Seven long keys on a saxophone each turn on a solid shaft between two posts. Design the screw that goes through a post and carries one end of the shaft.

- The post is brass, 4.6 mm thick between its flat faces, and tapped M2.5 × 0.45 right through.
- The shaft's end stands 0.02 mm from the post's inner face. It has a 2.0 mm hole, 4.5 mm deep.
- The shaft must turn freely without rattling. The posts locate it endwise, so the screw must not press on it.
- Side load on the shaft's end: up to 20 N.
- A repairer removes the screw with a small driver. Sweat reaches it.
- Fourteen per instrument, 8,400 a year.

A parallel pivot suits this better than a cone, because a cone would push the shaft endwise. It is 1.96 mm in diameter, for 0.04 mm clearance, and 3 mm long. About 2.8 mm of it enters the shaft and stays clear of the hole's bottom.

The head seats on the post's outer face, so the depth is fixed and can't be overtightened into the shaft. The thread ends 4.4 mm from the head, just inside the inner face. A 1.2 mm relief under the head lets it seat squarely.

With 20 N at the middle of the bearing, 1.6 mm from the thread, the pivot sees 32 / 0.74 = 43 MPa, which is low for steel.

It is turned from 303 stainless, which cuts well and resists sweat far better than plain steel. The 3.8 mm head has a slot 1 mm wide and 0.8 mm deep.

CAD program (CadQuery, mm):

```python
"""Pivot screw."""

import cadquery as cq

ROD_PLAY = 0.04
ROD_THREAD = 2.5
PIVOT_D = 2
PIVOT_LENGTH = 3
THREAD_LONG = 4.4
RELIEF = 1.2


def turned(profile):
    """A piece turned about z from its (radius, z) outline."""
    return cq.Workplane("XZ").polyline(profile).close().revolve(360, (0, 0), (0, 1))


SLOT_WIDE, SLOT_DEEP = 1, 0.8  # as wide as the smallest cutter


def slotted(outline):
    """A screw from its outline, head first, with a driver's slot."""
    top = outline[0][1]
    slot = cq.Workplane("XY", origin=(0, 0, top)).box(SLOT_WIDE, 10, 2 * SLOT_DEEP)
    return turned([(0, top), *outline, (0, outline[-1][1])]).cut(slot)


def threaded_end(long):
    """From a shoulder at z = 0: the relief, the thread and its chamfer."""
    return [(0.95, 0), (0.95, -RELIEF), (ROD_THREAD / 2, -RELIEF), (ROD_THREAD / 2, 0.3 - long), (0.98, -long)]


long, r = THREAD_LONG, (PIVOT_D - ROD_PLAY) / 2

result = slotted([(1.9, 1.6), (1.9, 0), *threaded_end(long), (r, 0.3 - long - PIVOT_LENGTH), (r - 0.3, -long - PIVOT_LENGTH)])
```
